A toy's solar panel, 3.2 g, has to be held in its plastic tray and kept from rattling. Two identical pieces do this, one near each end, so 600,000 a year.

The gap between tray and panel is 1.0 mm. At the terminal end the flat land on the tray is 7.35 × 6.9 mm with a Ø3.4 hole near its middle. At the other end the land has a slot 7 × 2.6 mm down its centre, and further slots begin 4.8 mm to either side of the centreline. The panel's solder lands begin 4.2 mm from the centreline and should stay clear.

Allow for 3 N sideways on the panel, in case a child's push on the terminals reaches it. Both faces are clean ABS and laminate. The line fits the pieces by hand, without glue pots or curing time.

Foam tape, 1.0 mm thick with adhesive on both faces, fills the gap, takes up small errors in the moulding and needs no curing. Liquid glue would need time on the line, and a screw has nothing to hold in a thin panel.

I cut it 6.5 mm square with 0.5 mm corners. That fits the smaller land with at least 0.2 mm to spare on each side, and stays 0.95 mm off the solder lands. A square also looks the same after a quarter turn, so it can't be fitted the wrong way round.

On the slotted land the tape still sticks on two strips of 1.95 mm, about 25 mm². With about 33 mm² at the other end, 3 N makes 3 / 58 = 0.05 MPa of shear. A steel-rule die cuts the pads from strip.

The model, in CadQuery:

```python
"""Pad."""

import cadquery as cq

PAD_L = 6.5
PAD_W = 6.5
PAD_T = 1.0
PAD_R = 0.5

pad = (
    cq.Workplane("XY")
    .box(PAD_L, PAD_W, PAD_T, centered=(True, True, False))
    .edges("|Z")
    .fillet(PAD_R)
)

result = pad
```
